- Hangs a cable chain, a servo drive's bracket and a cable post on the front side of a fast carriage, leaving the carriage's top free.
- Datum: middle of the carriage's top front edge; x along travel, to the right as seen from the front, y outward, z up.
- Carriage threads: M6 at x = −55, 0, 55, z = −46.
- Chain end: two M5 screws at x = 103, y = 96 ± 12, the chain's axis 24 mm below its seat. Cord grip: two M5 at x = 77, y = 96 ± 20.5.
- Post: M6 at x = −90, y = 31.5. Drive bracket: M6 at x = −60 and −30, same y.
- Two 25 mm cable couplings need a place; their clips have an M6 screw 22 mm off the coupling's axis.
- The chain pulls 120 N, and 850 N in an end crash.
- Keep clear of the motor and encoder leads, which leave the carriage's side at x = 84 to 102 and rise within y = 35, and of the grease nipples at x = ±127, z = −51.
- Stay within x = ±150.
- 20 a year.

These pieces need three faces: one against the carriage, one level, and one upright further out. A single folded plate gives all three without welding. I use 4.76 mm S235, laser-cut, folded twice and blackened.

The skirt hangs 56 mm down the carriage's side and takes the three M6 screws. The shelf carries the post, the drive bracket and the chain end. The flange rises 65 mm at the shelf's outer edge and holds the couplings at a slope, with their plugs in reach. The edge of its lower clip hole is only 2.6 mm from the bend, and folding would pull it oval if it were cut in the blank. So I leave that hole out of the laser cutting, and it is drilled to 6.6 mm after folding, before the blackening.

The chain sits far out, so the shelf has a nose there, joined by a neck about 36 mm wide. In a crash 850 N acts 26 mm below the plate's middle. That is 22 N m, and with a section modulus of 36 × 4.76² / 6 = 136 mm³ it gives about 163 MPa. Bending in the plate's own plane adds about 35 MPa, still below the 235 MPa yield. The shelf's corners are rounded to 4 mm. The flange's two top corners and the skirt's two lower ones get the same 4 mm, as square ones can cut a hand on a fast carriage.

The model, in build123d:

```python
"""Tow plate.

The origin is on the carriage's centre line, level with its top, 105 mm behind the brief's datum.
Here y runs inward: the brief's y is -105 - y. x and z are the brief's.
"""

import math
from itertools import pairwise
from typing import NamedTuple
from build123d import *

DOWN = (0, 0, -1)
UP = (0, 0, 1)
BACK = (0, 1, 0)
FAR = (1, 0, 0)
HANGING = (Align.CENTER, Align.CENTER, Align.MAX)
SIDES = (-1, 1)
PITCH = {3: 0.5, 4: 0.7, 5: 0.8, 6: 1, 8: 1.25, 10: 1.5, 12: 1.75, 16: 2, 25: 1.5}
CLEAR = {3: 3.4, 4: 4.5, 5: 5.5, 6: 6.6, 8: 9, 10: 11, 12: 13.5, 16: 17.5}
FLAT = 4.76
MODULE_BACK = 335
BASE_W = 210
SIDE = BASE_W / 2
ARM_TOP = 112
LINK_W = 56
CHAIN_BACK = 134
ANCHOR_H = 18
ANCHOR_FOOT = (24, 6)
ANCHOR_SCREW = (32, 12)
GRIP_X = 77
GRIP_L = 24
GRIP_HALF = 9
RAMP_T = 15
RAMP_Y = (LINK_W - RAMP_T) / 2
TOW_X = 135
TOW_T, TOW_NECK, TOW_SKIRT_XS, TOW_SKIRT_H, TOW_SCREW_XS, TOW_SCREW_Z, SHELF_Y = FLAT, -145, (-110, 75), 56, (-55, 0, 55), 66, -136.5
FLANGE_XS, FLANGE_Y, FLANGE_H = (-135, -40), -168, 65
COUPLINGS = ((-62, 36, 28), (-106, 28, 55))  # power and signal: x, height over the carriage's top, slope in degrees
CLIP_SCREW_X = 22
POST_X = -90
BRACKET_TOE = 16
BRACKET_SCREW_X = 15
DRIVE_X = -45


class Holes(NamedTuple):
    """Like holes: their mouths, the way they run, and the diameter or thread size with its depth."""

    name: str
    spots: list
    way: tuple
    d: float
    depth: float
    kind: str = "drilled"
    blind: bool = False
    bore: tuple = (0, 0)
    sink: float = 0

    @property
    def pilot(self):
        """Diameter and depth of the drilling before a tap or reamer."""
        if self.kind == "tapped":
            return math.ceil(round((self.d - PITCH[self.d]) * 10, 3)) / 10, self.depth + 3 * PITCH[self.d] * self.blind
        return self.d - 0.1 * (self.kind == "reamed"), self.depth


def mouths(holes):
    return [Plane(spot, z_dir=-Vector(holes.way)).location for spot in holes.spots]


def drill(*patterns):
    """Cuts hole patterns into the part that is being built."""
    for holes in patterns:
        with Locations(*mouths(holes)):
            Cylinder(holes.d / 2, holes.depth, align=HANGING, mode=Mode.SUBTRACT)
            if holes.pilot[1] > holes.depth:
                Cylinder(holes.pilot[0] / 2, holes.pilot[1], align=HANGING, mode=Mode.SUBTRACT)
            if holes.bore[0]:
                Cylinder(holes.bore[0] / 2, holes.bore[1], align=HANGING, mode=Mode.SUBTRACT)
            if holes.sink:
                Cone(holes.d / 2, holes.sink / 2, (holes.sink - holes.d) / 2, align=HANGING, mode=Mode.SUBTRACT)


def folded(line, thickness, radius=None):
    """The section of a sheet that lies left of a square-cornered line; the inside radius is one thickness unless given."""
    radius = radius or thickness
    ways = [(Vector(b) - Vector(a)).normalized() for a, b in pairwise(line)]
    lefts = [Vector(-way.Y, way.X) * thickness for way in ways]
    other = [Vector(p) + left for p, left in zip(line, [lefts[0], *(a + b for a, b in pairwise(lefts)), lefts[-1]])]
    with BuildSketch() as section:
        Polygon(*line, *other[::-1], align=None)
        for corner, across, (before, after) in zip(line[1:], other[1:], pairwise(ways)):
            inner, outer = (across, corner) if before.cross(after).Z > 0 else (corner, across)
            fillet(section.vertices().sort_by_distance(inner)[0], radius)
            fillet(section.vertices().sort_by_distance(outer)[0], radius + thickness)
    return section.sketch


TOW_THREADS = Holes("tow plate", [(x, -SIDE, TOW_SCREW_Z) for x in TOW_SCREW_XS], BACK, 6, 14, "tapped", blind=True)
ANCHOR_THREADS = Holes("bracket screws", [(-ANCHOR_SCREW[0], side * ANCHOR_SCREW[1], -ANCHOR_H) for side in SIDES], UP, 5, ANCHOR_FOOT[1], "tapped")
GRIP_HOLES = Holes("grip screws", [(0, side * RAMP_Y, 0) for side in SIDES], DOWN, CLEAR[5], GRIP_HALF)
TOW_LINE = [(FLANGE_Y, FLANGE_H), (FLANGE_Y, 0), (-SIDE - TOW_T, 0), (-SIDE - TOW_T, -TOW_SKIRT_H)]
TOW_SKIRT_HOLES = Holes("carriage screws", [(x, y - TOW_T, z - ARM_TOP) for x, y, z in TOW_THREADS.spots], BACK, CLEAR[6], TOW_T)
TOW_SHELF_HOLES = Holes("post and drive bracket", [(x, SHELF_Y, TOW_T) for x in (POST_X, DRIVE_X - BRACKET_SCREW_X, DRIVE_X + BRACKET_SCREW_X)], DOWN, CLEAR[6], TOW_T)
TOW_CHAIN_HOLES = Holes("chain screws", [(TOW_X + x, CHAIN_BACK - MODULE_BACK + y, TOW_T) for x, y, _ in ANCHOR_THREADS.spots], DOWN, CLEAR[5], TOW_T)
TOW_GRIP_HOLES = TOW_CHAIN_HOLES._replace(name="grip screws", spots=[(GRIP_X, CHAIN_BACK - MODULE_BACK + y, TOW_T) for _, y, _ in GRIP_HOLES.spots])
CLIP_SEATS = [Pos(x, FLANGE_Y, z) * Rot(90, 0, 90 - slope + 180 * k) for k, (x, z, slope) in enumerate(COUPLINGS)]
CLIP_HOLES = Holes("clip screws", [tuple((seat * Pos(CLIP_SCREW_X, 0, 0)).position) for seat in CLIP_SEATS], BACK, CLEAR[6], TOW_T)


def tow_outline(flange_end, skirt_end):
    """The tow plate from above, with the strips for its flange and its skirt reaching to the given y."""
    rear, nose, nose_left = SHELF_Y + 10, CHAIN_BACK - MODULE_BACK - LINK_W / 2, GRIP_X - GRIP_L
    with BuildSketch() as outline:
        Polygon((TOW_X, TOW_NECK), (TOW_SKIRT_XS[1], TOW_NECK), (TOW_SKIRT_XS[1], skirt_end), (TOW_SKIRT_XS[0], skirt_end), (TOW_SKIRT_XS[0], rear), (FLANGE_XS[0], rear),
                (FLANGE_XS[0], flange_end), (FLANGE_XS[1], flange_end), (FLANGE_XS[1], SHELF_Y - BRACKET_TOE), (nose_left - 30, SHELF_Y - BRACKET_TOE),
                (nose_left, nose + LINK_W), (nose_left, nose), (TOW_X, nose), align=None)
        fillet([v for v in outline.vertices() if min(abs(v.Y - flange_end), abs(v.Y - skirt_end)) > 0.1], 4)
    return outline.sketch


front, rear = (TOW_LINE[1][0] + 10, 0), (TOW_LINE[2][0] - 10, 0)
with BuildPart() as plate:
    extrude(tow_outline(front[0], rear[0]), TOW_T)
    for line, (start, end) in (([*TOW_LINE[:2], front], FLANGE_XS), ([rear, *TOW_LINE[2:]], TOW_SKIRT_XS)):
        extrude(Plane.YZ.offset(start) * folded(line, TOW_T), end - start, dir=FAR)
    for level in (0, -1):  # the skirt's lower corners, then the flange's top ones
        fillet(plate.edges().filter_by(Axis.Y).group_by(Axis.Z)[level], 4)
    drill(TOW_SKIRT_HOLES, TOW_SHELF_HOLES, TOW_CHAIN_HOLES, TOW_GRIP_HOLES, CLIP_HOLES)  # the lower clip hole is drilled after folding, the others are cut in the blank

result = plate.part
```
